A control panel in an air shower's wall swings up by 90 degrees for service, held by two gas springs. Each spring needs an anchorage on the panel's back; that makes 600 a year.

- The panel is stainless sheet 1.21 mm thick, and it must not dent or show a fastening in front.
- The spring's eye is 8 thick and turns on a shoulder screw with an M6 thread. The screw lies parallel to the panel and level.
- The pivot's axis is 20.8 off the panel's back.
- The spring pushes with 90 N. With the panel shut the push runs along it; with the panel open, 82 N press square onto its back.
- Cross ribs on the panel leave free the height from 40 above the pivot to 222 below it.
- Dry indoor air.

82 N on one spot would dent a 1.21 sheet, so the anchorage has to be long. I make it an angle 240 long, which keeps the push to about 1 N per millimetre at the end nearer the pivot. It nearly fills the height between the cross ribs: 38 above the pivot and 202 below.

The foot is 20 wide and spot welded, so no fastening shows in front. The other leg stands 31.8 off the panel. That puts 11 mm of metal beyond the pivot's axis, enough to seat an M6 weld nut 11 across its flats. The hole is 8, for the nut's pilot.

The material is stainless 304 of 1.9 mm, laser cut and bent once. With the panel shut, the spring's line lies 20.8 off it and tips the rib with 90 x 20.8 = 1.9 N m. Over the rib's length that is a pair of only 8 N at the welds. The open panel pulls them harder. The nut is 5 high and half the eye is 4, so the 82 N act 9 mm beside the leg, on the side away from the foot, and tip the rib over its bend. The bend ends 3.8 in from the leg's face, and the welds sit 8.1 further, along the middle of the foot's flat. They are pulled with 82 x (9 + 3.8) / 8.1 = 130 N in all. Even one spot weld in 1.21 sheet holds over 1000 N.

CAD program (FreeCAD, mm):

```python
"""Strut rib. Leads a gas spring's push along the control panel; its foot lies on x = 0, and its nut on y = 0."""

import math
import FreeCAD as App
import Part
from FreeCAD import Vector

SKIN = 1.21
DECK = 1.9
WELD_NUT = {6: (8, 11, 5), 8: (10.5, 14, 6.5), 12: (14.8, 19, 10)}  # DIN 929: hole, flats, height
PANEL_RIB = 20
FLAP_Z = 1972
STRUT_TOP = (22, FLAP_Z - 80)
STRUT_RIB_L = 240
STRUT_RIB_Z = 1810
STRUT_LAND = 11


def sheet_section(width, height, t, z):
    """The section of a sheet bent once, with its sharp outer corner on the z axis and an inner radius of t."""
    outer = 2 * t
    middle = outer - outer * math.sqrt(0.5)
    inner_middle = outer - t * math.sqrt(0.5)
    edges = [
        Part.LineSegment(Vector(width, 0, z), Vector(outer, 0, z)),
        Part.Arc(Vector(outer, 0, z), Vector(middle, -middle, z), Vector(0, -outer, z)),
        Part.LineSegment(Vector(0, -outer, z), Vector(0, -height, z)),
        Part.LineSegment(Vector(0, -height, z), Vector(t, -height, z)),
        Part.LineSegment(Vector(t, -height, z), Vector(t, -outer, z)),
        Part.Arc(Vector(t, -outer, z), Vector(inner_middle, -inner_middle, z), Vector(outer, -t, z)),
        Part.LineSegment(Vector(outer, -t, z), Vector(width, -t, z)),
        Part.LineSegment(Vector(width, -t, z), Vector(width, 0, z)),
    ]
    return Part.Face(Part.Wire([edge.toShape() for edge in edges]))


reach = STRUT_TOP[0] - SKIN
section = sheet_section(reach + STRUT_LAND, PANEL_RIB, DECK, -STRUT_RIB_L / 2)
rib = section.extrude(Vector(0, 0, STRUT_RIB_L))
hole = Part.makeCylinder(
    WELD_NUT[6][0] / 2, 10, Vector(reach, -5, STRUT_TOP[1] - STRUT_RIB_Z), Vector(0, 1, 0)
)
rib = rib.cut(hole)

result = rib
Part.show(result)
```
